All plugs of a sputtering head meet in a box on the side of its round housing. We need the box's upright wall; a roof at 529 mm and a floor at 229 mm close it. Heights are from the head's underside, distances from its axis.

The housing is 724 mm across, and its lid's skirt 728.6 mm from 499 mm up. The front takes a connector panel, 342 x 198 mm, from 329 to 527 mm, with 16 M4 screws near its edge. Plugs and cables need 70 mm behind it. Below it come seven M12 water unions with 19 mm hexagons, at 298 mm. Three M22 sockets go on the left side.

The front may stand at most 470 mm from the axis, where the machine's frame ends. A lifting arm, 104 mm wide, crosses the left rear part up to 329 mm. At its outer end, 442 mm from the axis, the hoist's cap, 80 mm across, rises to 359 mm. The box must come off while the arm stays. 25 a year.

The wall is one strip of 2 mm DC01, 300 mm high, cut by laser with its holes and folded six times. It needs no die, and roof and floor can be welded to it.

Its front is 352 mm wide, just more than the panel, and stands 440 mm from the axis. That leaves 76 mm between its inner face and the housing. The sides run back 96 mm, then two wings spread at 45 degrees and pass close by the round housing. Their ends fold in by 28 mm; this stiffens the free edges and narrows the gap to the lid's skirt to about 2 mm.

The front's window is 312 x 170 mm. The border round it, 14 to 15 mm under the panel, carries the 16 threads. The unions stand 27.4 mm apart, which leaves 5 mm between the hexagons' corners.

For the arm, the left wing has a notch 106 mm wide, open at the bottom. The cowl lifts by more than 130 mm, so that the left wing's lower edge passes over the hoist's cap, and then pulls away.

The part in build123d (millimetres):

```python
"""Cowl."""

from build123d import *

UP = Rot(0, 0, 0)
CENTRE = [(0, 0)]
CUT = Mode.SUBTRACT


def grid(us, vs):
    return [(u, v) for u in us for v in vs]


def rectangle(u0, u1, v0, v1):
    return [(u0, v0), (u1, v0), (u1, v1), (u0, v1)]


CHAMBER_H = 305
WALL_Z = 952
HEAD_Z = WALL_Z + CHAMBER_H
HOIST_REACH = 442
HOIST_ANGLE = 43
ARM_Z = 1420
ARM_H = 166
ARM_HALF = 44
ARM_T = 8
DRUM_T = 2
LID_TOP = 529
COWL_Z, COWL_HALF, COWL_FRONT, COWL_KNEE, COWL_WING = 229, 176, -440, -344, (355, -165)
COWL_END = (339, -142)
CONNECTOR_PANEL = (-171, 171, 329, 527)
CONNECTOR_SCREWS = grid((-143, -71.5, 0, 71.5, 143), (335, 521)) + grid((-164, 164), (373, 428, 483))
HEAD_UNIONS = [(-41 + 27.4 * k, 298) for k in range(7)]
COWL_SOCKETS, DC_SOCKET = [(-408, 466), (-408, 412)], (-372, 254)


def start_plane(axis, a, b):
    """Where a feature from a to b along the axis starts. Its u and v are the two other coordinates, in the order x, y, z."""
    return Plane.XZ.offset(-max(a, b)) if axis == "Y" else {"X": Plane.YZ, "Z": Plane.XY}[axis].offset(min(a, b))


def block(x0, x1, y0, y1, z0, z1, mode=Mode.ADD, place=UP):
    with Locations(place * Pos((x0 + x1) / 2, (y0 + y1) / 2, (z0 + z1) / 2)):
        Box(abs(x1 - x0), abs(y1 - y0), abs(z1 - z0), mode=mode)


def rod(d, a, b, at=CENTRE, axis="Z", mode=Mode.ADD, place=UP):
    with Locations(*[place * start_plane(axis, a, b).location * Pos(*spot) for spot in at]):
        Cylinder(d / 2, abs(b - a), align=(Align.CENTER, Align.CENTER, Align.MIN), mode=mode)


def bore(d, a, b, at=CENTRE, axis="Z", place=UP):
    rod(d, a, b, at, axis, CUT, place)


def prism(outline, a, b, axis="Z", r=0, mode=Mode.ADD):
    plane = start_plane(axis, a, b)
    with BuildSketch(plane) as section:
        Polygon(*outline, align=None)
        if r:
            fillet(section.vertices(), r)
    extrude(section.sketch, abs(b - a), dir=plane.z_dir, mode=mode)


def folded(path, t, a, b, axis="Z", radius=None):
    """Sheet of thickness t that lies to the left of the path, with an inside radius of t unless given."""
    face, r = [Vector(*p) for p in path], radius or t
    ways = [(q - p).normalized() for p, q in zip(face, face[1:])]
    lefts = [Vector(-w.Y, w.X) for w in ways]
    back = [p + (m + n) * (t / (1 + m.dot(n))) for p, m, n in zip(face, [lefts[0], *lefts], [*lefts, lefts[-1]])]
    plane = start_plane(axis, a, b)
    with BuildSketch(plane) as section:
        Polygon(*face, *back[::-1], align=None)
        for k in range(1, len(face) - 1):
            outer, inner = (face[k], back[k]) if ways[k - 1].cross(ways[k]).Z > 0 else (back[k], face[k])
            fillet(section.vertices().sort_by_distance(inner)[0], r)
            fillet(section.vertices().sort_by_distance(outer)[0], r + t)
    extrude(section.sketch, abs(b - a), dir=plane.z_dir)


def arm_notch():
    half = ARM_HALF + ARM_T + 1
    block(-HOIST_REACH, -300, -half, half, 0, ARM_Z + ARM_H + 1 - HEAD_Z, CUT, Rot(0, 0, HOIST_ANGLE))


def cowl_plan():
    right = [(COWL_HALF, COWL_FRONT), (COWL_HALF, COWL_KNEE), COWL_WING, COWL_END]
    return [(-x, y) for x, y in right[::-1]] + right


x0, x1, z0, z1 = CONNECTOR_PANEL
with BuildPart() as cowl:
    folded(cowl_plan(), DRUM_T, COWL_Z, LID_TOP)
    prism(rectangle(x0 + 15, x1 - 15, z0 + 14, z1 - 14), COWL_FRONT, COWL_FRONT + DRUM_T, "Y", r=5, mode=CUT)
    bore(4, COWL_FRONT, COWL_FRONT + DRUM_T, CONNECTOR_SCREWS, "Y")
    bore(12.5, COWL_FRONT, COWL_FRONT + DRUM_T, HEAD_UNIONS, "Y")
    bore(22.5, -COWL_HALF, DRUM_T - COWL_HALF, COWL_SOCKETS + [DC_SOCKET], "X")
    arm_notch()

result = cowl.part
```
